An air gripper closes three jaws by one central piston with a rod. Please design the piston; we need 240 a year.

z = 0 is the gripper body's back face, which a flat plate closes.

- Cylinder: 100 mm bore from z = 0 to 24. Rod bore: 50 mm from z = 24 to 39.5, with a 0.5 mm chamfer at its start.
- Stroke 10 mm toward +z. The rod's end may not pass z = 43, since the jaws, into which the pins reach, slide 0.04 mm above it.
- The closing air enters by a 5 mm hole in the cylinder's wall, centred at z = 6. It must reach the piston when that lies fully back.
- The opening air enters by a like hole, centred at z = 24. A groove 2 mm deep in the cylinder's end, from 62 to 96 mm diameter, lets it at the piston when that lies fully forward.
- Three hardened pins, 8 × 40 mm, 120° apart, are held in the rod's end. They lean outward 40° and cross 14 mm radius at z = 33 with the piston back. At least 25 mm of each must stand free.

Air is at 6 bar and, less a tenth for the seals' friction, pushes with about 4,240 N. The tool rides on a robot's wrist, so grams count.

The pins decide the material. Each takes a third of the push, 1,413 N, and across a 40° lean that is 1,413 / sin 40° = 2,200 N. With the piston back, this acts about 20 mm from the hole's mouth. In a hole 13 mm deep the edge pressure reaches 2,200 × (4 × 13 + 6 × 20) / (8 × 13²) = 280 MPa. Ordinary 6061 would be at its yield, so it is 7075-T6, turned from bar, with the pin holes reamed in a jig. 27 mm of each pin stays free.

A 30 mm boss, 6 mm high, holds the piston off the back plate. The air hole reaches down to z = 3.5, so air always gets behind the piston.

The head is 8 mm thick and touches the cylinder's end after exactly 10 mm. The rod ends at z = 33. The stroke brings it right to its limit of 43, so the 19 mm from the head's front to the rod's end must be turned to +0 / −0.1 mm.

Both seals are 2.5 mm O-rings in grooves 2 mm below the bore, a 20% squeeze. The rod's groove is centred at z = 27. Over the stroke it covers 25.3 to 38.7, always inside the rod bore.

The model, in FreeCAD:

```python
"""Piston."""

import math
import FreeCAD as App
import Part
from FreeCAD import Vector

LEAD_IN = 0.5
REAM_STOCK = 0.3
PLAY = 0.04


def polar(radius, angle):
    return radius * math.cos(math.radians(angle)), radius * math.sin(math.radians(angle))


def turned(profile):
    """Revolves (radius, z) points about the z axis."""
    points = [Vector(r, 0, z) for r, z in profile]
    face = Part.Face(Part.makePolygon(points + points[:1]))
    return face.revolve(Vector(0, 0, 0), Vector(0, 0, 1), 360)


def reamed(d, depth, over, tip):
    """The tool for a reamed hole down from z = 0; tip: the drill's angle."""
    r = d / 2
    core, floor = round(d - REAM_STOCK, 1) / 2, -depth - 0.52
    foot = [(0, floor - core / math.tan(math.radians(tip / 2))), (core, floor), (core, -depth), (r, -depth)]
    return turned([*foot, (r, over), (0, over)])


JAW_ANGLES = (90, 210, 330)
PISTON_D, PISTON_THICK, ROD_D, STROKE, WEDGE_ANGLE = 100, 8, 50, 10, 40
CYLINDER_DEEP = 24
JAW_Z = 43
PIN_R = 14
PIN_D = 8
PISTON_Z = 6
ROD_TOP = JAW_Z - STROKE


def pin_side(angle, r, z):
    """Square to the wedge pin of the jaw at that angle, where the pin passes radius r at height z."""
    lean = App.Rotation(Vector(0, 0, 1), angle) * App.Rotation(Vector(0, 1, 0), WEDGE_ANGLE)
    return App.Placement(Vector(*polar(r, angle), z), lean)


SEAL_DEEP = 2
SEAL_WIDE = 3.4
PISTON_SEAL_Z, ROD_SEAL_Z = PISTON_Z + PISTON_THICK / 2, CYLINDER_DEEP + 3


def sealed_land(d, z0, z1, seal):
    r, groove = (d - 2 * PLAY) / 2, d / 2 - SEAL_DEEP
    return [
        (r, z0),
        (r, seal - SEAL_WIDE / 2),
        (groove, seal - SEAL_WIDE / 2),
        (groove, seal + SEAL_WIDE / 2),
        (r, seal + SEAL_WIDE / 2),
        (r, z1 - LEAD_IN),
        (r - LEAD_IN, z1),
    ]


PISTON = [
    (0, 0),
    (15, 0),
    (15, PISTON_Z),
    *sealed_land(PISTON_D, PISTON_Z, PISTON_Z + PISTON_THICK, PISTON_SEAL_Z),
    *sealed_land(ROD_D, PISTON_Z + PISTON_THICK, ROD_TOP, ROD_SEAL_Z),
    (0, ROD_TOP),
]
PIN_SUNK = 13

part = turned(PISTON)
tool = reamed(PIN_D, PIN_SUNK, 5, 118)
for a in JAW_ANGLES:
    part = part.cut(tool.transformed(pin_side(a, PIN_R, ROD_TOP).toMatrix()))

result = part
Part.show(result)
```
